Behind the battery of a model aircraft, the flight controller and the receiver need a deck over the 20 mm centre tube. Coordinates: x rearward from the aircraft's middle, y sideways, z from the ground. The tube's axis is at z = 41.

- Two clamps on the tube, at x = 14 and 164, offer flat tops at z = 55.5 with holes for 2.2 mm screws at y = ±14.5. The clamps reach out to y = ±17.5 and down to z = 44 beside the tube. A pip in a hole of the tube fixes each clamp's place along it.
- The controller (51 × 37 mm) is stuck down at x = 56 and the receiver (20 × 30 mm) at x = 98.
- Lead bundles up to 6.8 mm across are tied down at (146, ±14) and (155, 0) with 2.5 mm cable ties.
- Free room: x from -2 to 182, y within ±30.
- It carries 60 g, and a hard landing is 20 g.
- The controller senses motion, so the deck must not flap.
- 1,500 a year.

The span between clamps is 150 mm, and 60 g at 20 g is 12 N. A flat 1.5 mm strip would bend by more than 20 mm under that in its middle. Folding the edges down solves it: skirts 25 mm deep raise the second moment of area from 13 to about 8,700 mm⁴ at the same thickness.

So the deck is a channel, moulded in PA6, with 1.5 mm walls throughout. It is 46 mm wide on top, which takes the 37 mm controller and leaves room inside for the clamps at ±17.5. The skirts lean out by 3° so that the core leaves downward. They slope away toward the front and are full depth from x = 45 to 168.

It runs from x = 4 to 172, just past both clamps. The top is flat for sticky pads. The front clamp gets two round 2.4 mm screw holes, the rear clamp two slots, 2.4 mm wide and 5 mm long in x, and each cable tie a pair of 3 mm holes, 7.5 mm apart, either side of its bundle.

The slots let the deck grow lengthwise. From dry to room moisture PA6 grows by about 0.6%, which is 0.9 mm over the 150 mm between clamps, and 2.2 mm screws in round 2.4 mm holes at both ends would allow only 0.2 mm. The slots at x = 164 raise that to 1.5 mm either way, which leaves 0.6 mm for heat and the mould's tolerance. The screws' 4 mm heads bear on both sides of a slot. The front pair is round and places the deck.

The part in CadQuery (millimetres):

```python
"""Electronics support. A deck with skirts, built where it stands."""

import math
import cadquery as cq

ARM_X = 220
SHAFT_Z = 41
CLEAR_22 = 2.4
SADDLE_TOP = 14.5
SADDLE_SCREW_Y = 14.5
TRAY_Z, TRAY_T = SHAFT_Z + SADDLE_TOP, 1.5
DECK_Z = TRAY_Z + TRAY_T
SUPPORT_X, SUPPORT_HALF, SUPPORT_SKIRT_Z, SUPPORT_SKIRT_X, SUPPORT_SADDLES = (4, 172), 23, 32, (45, 168), (14, 164)
SUPPORT_TIES = [(146, -14), (146, 14), (155, 0)]
SUPPORT_SLOT = 5  # length of the rear screw slots
TIE_R = 3.4
TIE_T = 0.7
TIE_HOLE_D = 3
TIE_LEG = TIE_R + TIE_T / 2


def support_channel(wall):
    """The channel's outside or, with wall, its inside."""
    lean = (DECK_Z - SUPPORT_SKIRT_Z) * math.tan(math.radians(3))
    half = [(SUPPORT_HALF + lean - wall, SUPPORT_SKIRT_Z), (SUPPORT_HALF - wall, DECK_Z - wall)]
    return (
        cq.Workplane("YZ")
        .polyline(half + [(-y, z) for y, z in half[::-1]])
        .close()
        .extrude(ARM_X)
        .edges("|X and >Z")
        .fillet(3 - wall)
    )


SUPPORT_SIDE = [(SUPPORT_SKIRT_X[0], SUPPORT_SKIRT_Z), (SUPPORT_X[0], TRAY_Z - 2), (SUPPORT_X[0] + 0.5, DECK_Z + 1), (SUPPORT_X[1] - 0.5, DECK_Z + 1), (SUPPORT_X[1], TRAY_Z - 2), (SUPPORT_SKIRT_X[1], SUPPORT_SKIRT_Z)]

side_profile = cq.Workplane("XZ").polyline(SUPPORT_SIDE).close().extrude(2 * SUPPORT_HALF, both=True)
support = support_channel(0).cut(support_channel(TRAY_T)).intersect(side_profile)

support = (
    support.copyWorkplane(cq.Workplane("XY", origin=(0, 0, DECK_Z)))
    .pushPoints([(SUPPORT_SADDLES[0], side * SADDLE_SCREW_Y) for side in (1, -1)])
    .circle(CLEAR_22 / 2)
    .cutBlind(-TRAY_T)
    .pushPoints([(x, y + side * TIE_LEG) for side in (1, -1) for x, y in SUPPORT_TIES])
    .circle(TIE_HOLE_D / 2)
    .cutBlind(-TRAY_T)
    # The rear screws stand in slots, so that the deck can grow as it takes up moisture
    .pushPoints([(SUPPORT_SADDLES[1], SADDLE_SCREW_Y), (SUPPORT_SADDLES[1], -SADDLE_SCREW_Y)])
    .slot2D(SUPPORT_SLOT, CLEAR_22)
    .cutBlind(-TRAY_T)
)

result = support
```
